Behind an air cylinder's piston sits a ring magnet that trips outside switches. This part shuts it in and takes the blow at the end of the return stroke. z = 0 is the piston's rear end, +z runs forward into it.

- Pocket in the piston: 13.2 mm wide, 3.2 mm deep. The magnet, 13 x 9 x 2, lies on its floor; it is brittle and must not be clamped.
- A split guide ring, 16 mm inside and 20 mm outside, ends at z = 0. It must stay on, yet free.
- An M5 screw with an 8.5 mm head clamps the part to the piston with 4,000 N.
- The bumper is a ring from 10.6 to 16.6 mm in a 17.6 mm recess, and pushes with 1,250 N. It needs the part to stand at least 1.2 mm behind the piston.
- The magnet's field must not be drawn off.
- 1,500 pieces yearly.

Clamping must bypass the magnet. An 8.8 mm boss passes through its 9 mm hole and bears on the pocket's floor, so 4,000 N go from metal to metal. With its edges broken the boss has about 32 mm² there, or 126 MPa. The boss is 2.2 mm long for a 2 mm magnet, which leaves it unclamped.

A 13.17 mm plug, 1.1 mm long, centres the part in the pocket. Behind it a flange 17 mm wide and 1.2 mm thick overlaps the guide ring. The total length of 4.5 mm keeps the flange 0.1 mm off the ring, and its back stands 1.3 mm behind the piston.

The bumper pushes outside the boss. Where plug and flange together are 2.3 mm thick, I get about 130 MPa in bending.

Aluminium 6061-T6 carries these stresses and is non-magnetic. Every surface is round, so the part is turned from bar with boss, plug and flange in one chucking, then passivated.

CAD program (FreeCAD, mm):

```python
"""Magnet holder. The piston's rear half: its boss passes through the magnet and bears on the piston, and its back lands on the bumper.

z = 0 is that back, 1.3 mm behind the piston's rear end; +z runs forward."""

import FreeCAD as App
import Part
from FreeCAD import Vector

BREAK = 0.2  # chamfers on the outline; the hole's mouths have none
PLAY = 0.03  # comes off each shaft that runs or is piloted
M5 = (5, 0.8, 4.2, 5.5)
HUB_D = 17
MAGNET_D, MAGNET_HOLE, MAGNET_T = 13, 9, 2
MAGNET_PLAY = 0.2
FLANGE_T = 1.2  # the holder's flange also keeps the guide ring on
PLUG_L = 1.1  # centres the holder in the magnet's pocket
POCKET_D, BOSS_D, BOSS_L = MAGNET_D + MAGNET_PLAY, MAGNET_HOLE - MAGNET_PLAY, MAGNET_T + MAGNET_PLAY
HOLDER_L = FLANGE_T + PLUG_L + BOSS_L


def half_section(points):
    """The sketch of a round piece from its (radius, height) corners."""
    corners = [Vector(r, 0, z) for r, z in points]
    return Part.Face(Part.makePolygon(corners + corners[:1]))


flange, plug, boss, step = HUB_D / 2, (POCKET_D - PLAY) / 2, BOSS_D / 2, FLANGE_T + PLUG_L
hole = M5[3] / 2
holder = half_section([(hole, 0), (flange - BREAK, 0), (flange, BREAK), (flange, FLANGE_T), (plug, FLANGE_T), (plug, step - BREAK), (plug - BREAK, step), (boss, step),
                       (boss, HOLDER_L - BREAK), (boss - BREAK, HOLDER_L), (hole, HOLDER_L)]).revolve(Vector(0, 0, 0), Vector(0, 0, 1), 360)

result = holder
Part.show(result)
```
